A small camera stands on a round post above a vehicle's lid. The operator must be able to pan it by hand and lock it without tools. Please design the socket that holds the post.

Take z = 0 on the seat, a flat disc 44 mm across.
- An M6 screw comes up through the seat's centre and stands 8.5 mm above it.
- The post is 15.9 mm thick, and its lower end stands at z = 20.
- The lock is a knurled thumb screw, M5 with 10 mm of thread, turned from the side.
- Camera and lens weigh 0.15 kg, centred about 125 mm up. Allow jolts of 5 g.

Rain, sun and chlorine mist; 40 a year.

Everything but the thumb screw lies on one axis, so this is a turned part. 6061-T6 bar machines well and takes an anodised coat against the mist.

The post enters a 16 mm bore, 24 mm deep. With 0.1 mm of play over one and a half diameters it turns freely without leaning much. Below the bore, 20 mm of solid metal hold the M6 thread, more than the screw's 8.5 mm.

The body is 28 mm thick where the thumb screw enters at z = 29, about the middle of the post's seat. That leaves a 6 mm wall, seven turns of M5 thread. The foot widens to 36 mm at its base: a 5 g jolt makes 7.5 N x 0.125 m = 0.9 N m, and the wide rim keeps it from rocking on its single screw. The top narrows to 22 mm.

CAD program (FreeCAD, mm):

```python
"""Camera foot."""

import FreeCAD as App
import Part
from FreeCAD import Vector

DOWN = Vector(0, 0, -1)
EDGE = 0.5  # lead-in chamfer
FOOT_D, FOOT_NECK_D, FOOT_TOP_D, FOOT_H, FOOT_BORE, FOOT_SOCKET, FOOT_KNOB_Z = 36, 28, 22, 44, 16, 24, 29
FOOT_LINE = [(FOOT_D, 4), (FOOT_NECK_D, 14), (FOOT_NECK_D, FOOT_H - 8), (FOOT_TOP_D, FOOT_H)]  # diameter and height


def rims(shape, *places):
    """The circular edges about z with these diameters and heights."""
    circles = [e for e in shape.Edges if isinstance(e.Curve, Part.Circle)]
    return [e for e in circles if any((e.Curve.Center - Vector(0, 0, z)).Length < 0.01 and abs(2 * e.Curve.Radius - d) < 0.01 for d, z in places)]


def drilled(shape, d, depth, start, direction=DOWN):
    return shape.cut(Part.makeCylinder(d / 2, depth, start, direction))


points = [Vector(0, 0, 0), Vector(FOOT_D / 2, 0, 0)]
points += [Vector(d / 2, 0, z) for d, z in FOOT_LINE]
points += [Vector(0, 0, FOOT_H), Vector(0, 0, 0)]
profile = Part.Face(Part.makePolygon(points))
foot = profile.revolve(Vector(0, 0, 0), Vector(0, 0, 1), 360)

foot = drilled(foot, FOOT_BORE, FOOT_SOCKET, Vector(0, 0, FOOT_H))
foot = drilled(foot, 6, FOOT_H, Vector(0, 0, FOOT_H))
foot = foot.makeChamfer(EDGE, rims(foot, (FOOT_BORE, FOOT_H)))
foot = drilled(foot, 5, FOOT_NECK_D / 2, Vector(-FOOT_NECK_D / 2, 0, FOOT_KNOB_Z), Vector(1, 0, 0))

result = foot
Part.show(result)
```
